The belly of a small toy quadcopter carries its battery and closes the body from below. Measured from the floor and the craft's centre, x toward the tail, it meets the upper shell at a seam 23 mm up, which dips to about 20 at the nose and cheeks. Three screw bosses of the upper shell, 3 mm across, end at height 19.5 at (-17.5, 0) and (0, ±11.6). Each takes a 1.4 x 5 mm thread-forming screw from below, whose head is 2.7 mm across. On each diagonal it must trap a leg's tongue, 4 mm wide and 1.1 thick, which lies against the arm at height 23 and ends at radius 22. The battery is 32 x 20 x 7 mm and 8 g, slides in from the tail, and must stay put in a 1.5 m fall yet come out by hand. Its socket hangs from the circuit board down to height 18 at the tail. We build 200,000 a year.

A tub that is open at the tail lets the battery slide in without a door. It is ABS, injection moulded, with 1 mm walls and rounded inside corners.

The bay is about 21 mm wide, which leaves about 0.5 mm free at each side. A cross wall stops the cell's nose, with 2.7 mm between them for a 3 mm foam pad, and a 0.7 mm lip holds its tail. A bridge over the cell takes the two side screws and carries a leaf 1.1 mm thick. The leaf is moulded 0.3 mm into the cell's room, so it presses the cell down and gives as the cell rides over the lip.

Bridge and leaf would be undercuts, so posts of the mould rise through windows in the floor to form their undersides. No slide is needed, and a thumb reaches the cell through the same window. Wedges at 14 degrees lead the cell past the bridge's legs. Four stubs, 4.7 mm wide inside, close under the tongues.

CAD program (CadQuery, mm):

```python
"""Lower shell."""

import math
import cadquery as cq

ARMS = {"front left": 225, "front right": 135, "rear right": 45, "rear left": 315}
SEAM_Z = 23  # underside of the arms
DRAFT = 1
SHUT_OFF = 3  # degrees, where steel closes on steel
NOSE_SEAM = [(-28, 20.1), (-18.2, 20.1), (-16.6, SEAM_Z)]  # x, z: the rim drops at the nose and at the cheeks
CHEEK_SEAM = [(-7.9, SEAM_Z), (-7.0, 21.6), (-3.2, 19.5), (6.5, SEAM_Z)]
ARM_FROM = 9
ARM_HALF = 3.7
BOSS_D = 3
SCREW_HOLE_D = 1.7
SHELL_SCREWS = [(-17.5, 0), (0, -11.6), (0, 11.6)]
BELLY = [
    (8.5, -16.8, (-15.6, 9.6), 12.2, 9.9),
    (9.2, -18.7, (-17.4, 10.7), 13.7, 11.1),
    (11.0, -20.8, (-18.0, 10.8), 14.4, 11.5),
    (14.0, -22.1, (-18.1, 10.9), 14.8, 11.6),
    (19.0, -23.0, (-18.2, 11.0), 15.2, 11.8),
    (24.0, -23.5, (-18.3, 11.1), 15.4, 11.9),
]
BELLY_WALL, BELLY_END_X = 1, 22.8
CORNER_R, BILGE_R = BELLY_WALL / 2, 1.2  # inside corners where two walls meet, and round the floor
TAIL_RELIEF = [(19.2, SEAM_Z), (21.2, 20.6)]  # x, z: the rim falls away under the tail
FLOOR_Z = BELLY[0][0] + BELLY_WALL
STUB_R, STUB_HALF, STUB_Z, STUB_ROOT_Z = 25, 3.55, 20.85, 20.4
STUB_BEVEL_L, STUB_BEVEL_H = 0.6, 0.4
BAY_HALF, BRIDGE_Z, BRIDGE_HALF, SCREW_WELL_D = 10.5, 18.5, 2.6, 3.1
BRIDGE_TOP_Z = BRIDGE_Z + BELLY_WALL
PILOT_RING_H = 0.8  # round the nose boss
BRIDGE_UNDER_Z = 18  # thicker over the cell, where it carries the leaf
STOP_X, STOP_Z, LIP_H, LIP_HALF = -14.6, 17.5, 0.7, 6
LEAF_X, LEAF_END_X, LEAF_HALF, LEAF_T, LEAF_PRELOAD = 11, 15.5, 4.5, 1.1, 0.3  # LEAF_X: where it presses
GUIDE_ANGLE, GUIDE_L, GUIDE_W, GUIDE_Z = 14, 11, 5, 15  # a wedge leads the cell's corner past each leg of the bridge
GUIDE_POCKET = [(10.5, [(2.9, 11.7), (6.5, 12.6), (2.9, 13.0)]), (16, [(2.8, 11.6), (8.4, 13.0), (2.8, 13.8)])]
WINDOW_DRAFT = 4  # under the bridge
SILL_H, SILL_ANGLE = 0.45, 15  # a ramp leads its nose over the window under the bridge
FLOOR_SLOT_X, FLOOR_SLOT_W, FLOOR_SLOT_L = -10, 2, 12
CELL_L = 32
CELL_T = 7
FOAM_T = 3
FOAM_SQUEEZE = 0.3
CELL_X = STOP_X + FOAM_T - FOAM_SQUEEZE + CELL_L / 2


def tan(degrees):
    return math.tan(math.radians(degrees))


def smooth(points):
    """A cubic curve that its control points guide."""
    controls = [cq.Vector(*point) for point in points]
    spans = len(points) - 3
    knots = [0] * 2 + list(range(spans + 1)) + [spans] * 2
    through = []
    for k in range(spans + 1):
        a, b, t, c, d = knots[k:k + 5]
        p, q, r = controls[k:k + 3]
        before = p + (q - p) * ((t - a) / (c - a))
        after = q + (r - q) * ((t - b) / (d - b))
        through.append(before + (after - before) * ((t - b) / (c - b)))
    tangents = [(controls[1] - controls[0]) * 3, (controls[-1] - controls[-2]) * 3]
    return cq.Edge.makeSpline(through, tangents=tangents, parameters=list(range(spans + 1)), scale=False)


def inset(rows, wall):
    """Rows of (level, control points) moved inward by a wall; the solid lies left of the points' way."""
    moved = []
    for k, (level, points) in enumerate(rows):
        (low, before), (high, after) = rows[max(k - 1, 0)], rows[min(k + 1, len(rows) - 1)]
        row = []
        for i, point in enumerate(points):
            along = (cq.Vector(*points[min(i + 1, len(points) - 1)]) - cq.Vector(*points[max(i - 1, 0)])).normalized()
            inward = cq.Vector(-along.y, along.x)
            slope = (cq.Vector(*after[i]) - cq.Vector(*before[i])).dot(inward) / (high - low)
            shifted = cq.Vector(*point) + inward * (wall * min(math.hypot(1, slope), 2.2))
            row.append((shifted.x, shifted.y))
        moved.append((level, row))
    return moved


def eased(rows):
    """Twice the rows, with the corners between them cut: a loft through these doesn't ripple."""
    def mix(a, b, share):
        return a[0] + share * (b[0] - a[0]), [tuple(u + share * (v - u) for u, v in zip(p, q)) for p, q in zip(a[1], b[1])]

    between = [mix(a, b, share) for a, b in zip(rows, rows[1:]) for share in (0.25, 0.75)]
    return [rows[0], *between[1:-1], rows[-1]]


def plan_loft(rows):
    """A solid through level outlines, each given by the control points of its +y half."""
    sections = []
    for z, points in rows:
        halves = [smooth([(x, side * y, z) for x, y in points]) for side in (1, -1)]
        sections.append(cq.Wire.assembleEdges(halves))
    return cq.Workplane(obj=cq.Solid.makeLoft(sections))


def plan_inset(rows, wall):
    return [(z, points[::-1]) for z, points in inset([(z, points[::-1]) for z, points in rows], wall)]


def cone(x, y, z, d, to_z, draft=DRAFT):
    """A round of diameter d at z that widens by its draft toward to_z."""
    length = abs(to_z - z)
    start, way = cq.Vector(x, y, z), cq.Vector(0, 0, math.copysign(1, to_z - z))
    if not draft:
        return cq.Workplane(obj=cq.Solid.makeCylinder(d / 2, length, start, way))
    return cq.Workplane(obj=cq.Solid.makeCone(d / 2, d / 2 + length * tan(draft), length, start, way))


def block(x0, x1, y0, y1, z, to_z, draft=DRAFT):
    """A rectangle at z that widens by its draft toward to_z."""
    frames = []
    for level, more in ((z, 0), (to_z, abs(to_z - z) * tan(draft))):
        corners = [(x0 - more, y0 - more), (x1 + more, y0 - more), (x1 + more, y1 + more), (x0 - more, y1 + more)]
        frames.append(cq.Wire.makePolygon([cq.Vector(x, y, level) for x, y in corners], close=True))
    return cq.Workplane(obj=cq.Solid.makeLoft(frames, True))


def side_prism(points, half):
    """An outline in x and z, drawn out to both sides."""
    return cq.Workplane("XZ", origin=(0, half, 0)).polyline(points).close().extrude(2 * half)


def on_all_arms(solid):
    return [solid.rotate((0, 0, 0), (0, 0, 1), angle) for angle in ARMS.values()]


def join(body, fittings):
    """Adds the fittings to the body and selects the edges where they meet."""
    tools = cq.Workplane().newObject([fitting.val() for fitting in fittings])
    old = cq.Compound.makeCompound(body.edges().vals() + tools.edges().vals())

    def is_new(edge):
        return cq.Vertex.makeVertex(*edge.positionAt(0.4).toTuple()).distance(old) > 1e-3

    return body.union(tools).edges().filter(is_new)


def under_seam():
    """All that lies below the seam between the two shells."""
    between_arms = block(ARM_HALF + 0.5, 30, ARM_HALF + 0.5, 30, 20, 24, SHUT_OFF).rotate((0, 0, 0), (0, 0, 1), 135)
    nose = side_prism([*NOSE_SEAM, (NOSE_SEAM[0][0] - 1, SEAM_Z)], 30).intersect(between_arms)
    cheeks = side_prism(CHEEK_SEAM, 30).intersect(block(-15, 15, -20, 20, 18, 24, 15))
    return block(-70, 70, -70, 70, SEAM_Z, -10, 0).cut(nose).cut(cheeks)


def belly(wall=0):
    """The tub, or with a wall the room in it; it is open at the tail for the cell."""
    rows = []
    for z, chin, corner, cheek, tail in BELLY:
        front = [(chin, 0), (chin, 0.42 * corner[1]), corner, (-10, tail + 0.5)]
        rows.append((z, front + [(-3, cheek), (5, cheek), (13, tail + 0.8), (18, tail), (28, tail), (32, tail), (32, 0)]))
    rows = eased(eased(rows))
    if wall:
        rows = plan_inset(rows, wall)
    lean = 10 * tan(SHUT_OFF)
    tub = plan_loft(rows).cut(side_prism([(BELLY_END_X - lean, 5), (BELLY_END_X + lean, 25), (40, 25), (40, 5)], 20))
    return tub.cut(block(-40, 40, -20, 20, BELLY[0][0] + wall, 0, 0)) if wall else tub


def belly_room():
    return belly(BELLY_WALL).faces("<Z").edges("not >X").fillet(BILGE_R)


def stub(wall=0):
    """The trough under an arm's root, which takes the leg's tongue."""
    sections = []
    for r, z in ((ARM_FROM + 3 - wall, STUB_ROOT_Z), (STUB_R + wall / 10, STUB_Z)):
        top, half, lean = SEAM_Z + 0.5, STUB_HALF - wall, 0.2 * bool(wall)
        corners = [(r + lean, half, top), (r, half - 0.2, z + wall), (r, 0.2 - half, z + wall), (r + lean, -half, top)]
        sections.append(cq.Wire.makePolygon([cq.Vector(*corner) for corner in corners], close=True))
    bevel = [(STUB_R - 2 * STUB_BEVEL_L, STUB_Z - STUB_BEVEL_H), (STUB_R + STUB_BEVEL_L, STUB_Z + 2 * STUB_BEVEL_H), (STUB_R + STUB_BEVEL_L, STUB_Z - STUB_BEVEL_H)]
    trough = cq.Workplane(obj=cq.Solid.makeLoft(sections, True))
    return trough if wall else trough.cut(side_prism(bevel, 2 * STUB_HALF))


def stub_room():
    long_edges = stub(BELLY_WALL).faces("<Z").edges().filter(lambda e: e.Length() > 10)
    return long_edges.fillet(CORNER_R)


def guide_pocket(side):
    outlines = []
    for z, corners in GUIDE_POCKET:
        outline = cq.Wire.makePolygon([cq.Vector(x, side * y, z) for x, y in corners][::side], close=True)
        outlines.append(outline.fillet2D(CORNER_R, outline.Vertices()))
    pocket = cq.Workplane(obj=cq.Solid.makeLoft(outlines, True))
    return pocket.faces("<Z").edges().fillet(CORNER_R / 2)


def under_leaf(root_z=BRIDGE_UNDER_Z, rise=0):
    """What lies below the leaf's underside, or so much higher. It is drawn as moulded, dipping into the cell's room."""
    low = FLOOR_Z + CELL_T - LEAF_PRELOAD + rise
    line = [(0, root_z), (BRIDGE_HALF, root_z), (LEAF_X - 0.8, low), (LEAF_X + 0.8, low), (LEAF_END_X + 1, BRIDGE_Z + rise)]
    return side_prism([*line, (LEAF_END_X + 1, 4), (0, 4)], 2 * LEAF_HALF)


def floor_windows():
    """What rises through the floor: under the bridge, under the leaf (where a thumb reaches the cell), the cooling slot and the screws' wells."""
    window = block(-BRIDGE_HALF - 0.1, BRIDGE_HALF + 0.1, -BAY_HALF, BAY_HALF, BRIDGE_UNDER_Z, 5, WINDOW_DRAFT)
    thumb = block(1, LEAF_END_X + 0.1, -LEAF_HALF - 0.1, LEAF_HALF + 0.1, BRIDGE_TOP_Z, 5, SHUT_OFF).intersect(under_leaf())
    slot = block(FLOOR_SLOT_X - FLOOR_SLOT_W / 2, FLOOR_SLOT_X + FLOOR_SLOT_W / 2, -FLOOR_SLOT_L / 2, FLOOR_SLOT_L / 2, FLOOR_Z, 5, SHUT_OFF)
    wells = [cone(x, y, BRIDGE_Z, SCREW_WELL_D, 5, 0.6) for x, y in SHELL_SCREWS]
    throats = [block(-SCREW_WELL_D / 2 + 0.05, SCREW_WELL_D / 2 - 0.05, *sorted((y, y - math.copysign(SCREW_WELL_D / 2 + 0.2, y))), BRIDGE_Z, 5, 0.6) for x, y in SHELL_SCREWS[1:]]
    return [window, thumb, *throats, slot, *wells]


def tail_relief():
    relief = side_prism([*TAIL_RELIEF, (BELLY_END_X + 1, TAIL_RELIEF[1][1]), (BELLY_END_X + 1.5, SEAM_Z)], 14)
    return relief.intersect(block(0, 30, -12.3, 12.3, 20, 24, 10))


def make_lower_shell():
    nose_x, cell_back, base = SHELL_SCREWS[0][0], CELL_X + CELL_L / 2, FLOOR_Z - 0.3
    within = belly(BELLY_WALL / 2)
    # The bridge with its guides and its leaf, the nose boss, the cross wall and the lip
    bridge = block(-BRIDGE_HALF, BRIDGE_HALF, -16, 16, BRIDGE_TOP_Z, base)
    guides = [
        block(0, GUIDE_L, *sorted((0, side * GUIDE_W)), GUIDE_Z, base, 0.6)
        .rotate((0, 0, 0), (0, 0, 1), side * GUIDE_ANGLE)
        .translate((BRIDGE_HALF - 0.5, side * (BAY_HALF + 0.1), 0))
        for side in (1, -1)
    ]
    leaf = block(1, LEAF_END_X, -LEAF_HALF, LEAF_HALF, BRIDGE_TOP_Z + 1, FLOOR_Z + CELL_T / 2).intersect(under_leaf(BRIDGE_TOP_Z, LEAF_T))
    boss = cone(nose_x, 0, BRIDGE_TOP_Z + PILOT_RING_H, SCREW_WELL_D + 2 * BELLY_WALL, base, 0.6)
    cross_wall = block(STOP_X - BELLY_WALL, STOP_X - 0.05, -14, 14, STOP_Z, base, 0.6)
    lip = [(cell_back - 0.3, base), (cell_back + LIP_H, FLOOR_Z + LIP_H), (cell_back + LIP_H + 0.3, FLOOR_Z + LIP_H), (BELLY_END_X - 0.3, FLOOR_Z + 0.1), (BELLY_END_X - 0.3, base)]

    shell = join(belly(), on_all_arms(stub())).filter(lambda e: e.Center().z <= SEAM_Z).fillet(CORNER_R)
    for room in (belly_room(), *on_all_arms(stub_room())):
        shell = shell.cut(room)
    shell = join(shell, [fitting.intersect(within) for fitting in (bridge, *guides)]).fillet(CORNER_R)
    for side in (1, -1):
        shell = shell.cut(guide_pocket(side))
    shell = shell.intersect(under_seam())
    shell = join(shell, [fitting.intersect(within) for fitting in (boss, cross_wall)]).fillet(CORNER_R)
    shell = shell.union(leaf).union(side_prism(lip, LIP_HALF).intersect(within))
    # The floor turns down, in its full thickness, toward the window under the bridge
    edge, run = -BRIDGE_HALF - 0.5, SILL_H / tan(SILL_ANGLE)
    sill = side_prism([(edge, FLOOR_Z - SILL_H), (edge, FLOOR_Z + SILL_H), (edge - 2 * run, FLOOR_Z + SILL_H)], BAY_HALF)
    shell = shell.union(sill.translate((0, 0, -BELLY_WALL)))
    for window in (sill, *floor_windows(), tail_relief()):
        shell = shell.cut(window)
    shell = shell.cut(cone(nose_x, 0, BRIDGE_TOP_Z, BOSS_D + 0.1, BRIDGE_TOP_Z + PILOT_RING_H, 10))
    for x, y in SHELL_SCREWS:
        shell = shell.cut(cone(x, y, BRIDGE_Z, SCREW_HOLE_D, BRIDGE_TOP_Z, 0))
    return shell


result = make_lower_shell()
```
